This part joins the two track modules of a 35 kg tracked robot and carries its deck, in a 36 mm gap between the moving belts; ten are needed a year. From a datum midway between the axles (x forward, z up), each track hangs on four 16 mm tubes with 10 mm spigots and M6 screws, for the right track at (-98, 40), (-84, -40), (134, 40) and (148, -40) and for the left with z reversed; the deck rests at z = 126 on M4 screws at x = -254, -236, 200 and 241, y = ±5, with a post's M5 screws at x = 43 and 57. Behind x = -180 a chain housing bears at y = ±6, with M4 screws at x = -234, z = ±12 and ±24, and ahead of there it reaches on within the plate's thickness to x = -107, inside z = ±48, where the plate must be open; a cable duct stands on the top edge at z = 66 and needs M4 from above at x = -132 and -118, y = 0, and a landing on one rear wheel pushes up with 1,030 N at y = 216.

The landing's 1,030 N acts 206 mm from the plate's face and makes 212 N m. Across screws 80 mm apart in height that is 2,650 N, or 132 MPa if a single M6 takes it all, which it can.

I mill it from 20 mm 6061 plate, which leaves 8 mm to each belt. One plate carries both tracks' seats, so they share a reference. Windows leave bars 9 mm wide, with 5.5 mm corners that a 10 mm cutter can follow.

The two tracks' screws are staggered by 14 mm. Each M6 thus has its own thread behind a 10 mm spigot seat 4.5 mm deep, and does not meet a screw from the other side.

Behind x = -180 the plate is thinned from both faces to 12 mm, where the chain housings bear. Above this tail the riser keeps its full 20 mm, which gives room for two M4 threads side by side. Three risers, 58 mm wide, reach the deck.

The part in build123d (millimetres):

```python
"""Spine. The origin is the brief's datum and x is forward, but here y is up and z points to the right track."""

from functools import cache
from build123d import *

PITCH = {2: 0.4, 2.5: 0.45, 3: 0.5, 4: 0.7, 5: 0.8, 6: 1}
LEAD = 0.5  # lead-in on seats and shaft ends
WHEEL_R = 77.5
BELT_T = 7.5
CLEAT_H = 12
AXLE_Z = WHEEL_R + BELT_T + CLEAT_H
SPINE_BOLTS = [(-98, 40), (-84, -40), (134, 40), (148, -40)]
GUARD_AT = 6
GUARD_BOLT = (24, -12)
DECK_Z = 226
DECK_T = 3
DECK_SCREWS_X, DECK_SCREWS_Y = (241, 200, -236, -254), 5
SPINE_T, SPINE_TOP, SPINE_BOTTOM, SPINE_NOSE = 20, 66, -58, 335
SPINE_SLOPE, SPINE_FACE, SPINE_BAR = 272, (-14, 40), 9
RISERS, RISER_W, RISER_H = (-234, 50, 220), 58, DECK_Z - DECK_T - AXLE_Z
SPINE_POSTS, SPINE_BOSS, SPINE_R = (-234, -91, 50, 141, 220), (30, 22), 5.5
SPINE_RELIEF = (-180, SPINE_TOP + 1)  # behind and below this corner the tail is thinner, and carries the chain guards
CROSS_SPIGOT = (10, 4)
HOOP_X = -140
HOOP_BOLTS = (8, 22)
POST_X = 50
PLUG_BOLT = 7


def both_sides_of_z(half):
    return [*half, *[(-x, z) for x, z in reversed(half)]]


def drill(plane, points, d, depth=None):
    with Locations(*[plane.location * Pos(*p) for p in points]):
        Hole(d / 2, depth)


def tap(plane, points, d, depth):
    """A blind thread, with its core hole three pitches deeper."""
    drill(plane, points, d, depth)
    drill(plane, points, d - PITCH[d], depth + 3 * PITCH[d])


GUARD_BOLTS = [(SPINE_POSTS[0], y) for y in GUARD_BOLT]  # staggered, so that the two guards' screws pass each other
GUARD_TAPS = [(x, side * y) for x, y in GUARD_BOLTS for side in (-1, 1)]
SPINE_HOLES = [(x, side * y) for x, y in SPINE_BOLTS for side in (-1, 1)]
DECK_BOLTS = [(x, side * DECK_SCREWS_Y) for x in DECK_SCREWS_X for side in (-1, 1)]
POST_BOLTS = [(POST_X - PLUG_BOLT, 0), (POST_X + PLUG_BOLT, 0)]
RISER_TAP, RISER_HEAD = 11, 16
HOOP_TAPS = [(0, HOOP_X + x) for x in HOOP_BOLTS]


def is_pointed(face, vertex):
    """Whether two straight sides meet there, so that a cutter would leave the corner round."""
    return sum(e.geom_type == GeomType.LINE and e.distance_to(vertex) < 1e-6 for e in face.edges()) == 2


@cache
def make_spine():
    nose = [(SPINE_SLOPE, SPINE_BOTTOM), (SPINE_NOSE, SPINE_FACE[0]), (SPINE_NOSE, SPINE_FACE[1]), (SPINE_SLOPE, SPINE_TOP)]
    keel = both_sides_of_z(nose)
    with BuildPart() as spine:
        with BuildSketch() as outline:
            Polygon(*keel, align=None)
            with Locations(*[(x, 0) for x in RISERS]):
                Rectangle(RISER_W, RISER_H, align=(Align.CENTER, Align.MIN))
            fillet([v for v in outline.vertices() if v.Y < RISER_H - 1], SPINE_R)
        extrude(amount=SPINE_T / 2, both=True)
        with BuildSketch() as windows:
            Polygon(*keel, align=None)
            offset(amount=-SPINE_BAR, kind=Kind.INTERSECTION)
            for x in SPINE_POSTS:
                with Locations((x, 0)):
                    Rectangle(SPINE_BAR, 2 * RISER_H, mode=Mode.SUBTRACT)
            for (x0, y), (x1, _) in zip(SPINE_BOLTS[::2], SPINE_BOLTS[1::2]):
                with Locations(*[((x0 + x1) / 2, side * (y + 2 * SPINE_BAR - SPINE_BOSS[1] / 2)) for side in (-1, 1)]):
                    RectangleRounded(SPINE_BOSS[0], SPINE_BOSS[1] + SPINE_BAR, 2, mode=Mode.SUBTRACT)
            with Locations(*[(x, SPINE_TOP) for x in RISERS]):
                Rectangle(RISER_W - 2 * SPINE_BAR, RISER_H - RISER_HEAD - SPINE_TOP, align=(Align.CENTER, Align.MIN))
            fillet([v for face in windows.faces() for v in face.vertices() if is_pointed(face, v)], SPINE_R)
        extrude(amount=SPINE_T / 2, both=True, mode=Mode.SUBTRACT)
        with BuildSketch(Plane.XY.offset(GUARD_AT)) as relief:
            with Locations(SPINE_RELIEF):
                RectangleRounded(SPINE_NOSE, 2 * RISER_H, SPINE_T / 2, align=Align.MAX)
        extrude(amount=SPINE_T, mode=Mode.SUBTRACT)
        extrude(relief.sketch.moved(Pos(0, 0, -2 * GUARD_AT)), -SPINE_T, mode=Mode.SUBTRACT)
        drill(Plane.XY, SPINE_HOLES, 6)
        for face in (Plane.XY, Plane.XY.rotated((180, 0, 0))):
            with Locations(*[face.offset(SPINE_T / 2).location * Pos(*p) for p in SPINE_BOLTS]):
                Hole(CROSS_SPIGOT[0] / 2, CROSS_SPIGOT[1] + LEAD)
        drill(Plane.XY, GUARD_TAPS, 4)
        drill(Plane.ZX.offset(SPINE_TOP), HOOP_TAPS, 4, SPINE_BAR + 1)
        top = Plane.ZX.offset(RISER_H)
        tap(top, [(y, x) for x, y in DECK_BOLTS], 4, RISER_TAP)
        drill(top, [(y, x) for x, y in POST_BOLTS], 5, RISER_HEAD + 2)
    return spine.part


result = make_spine()
```
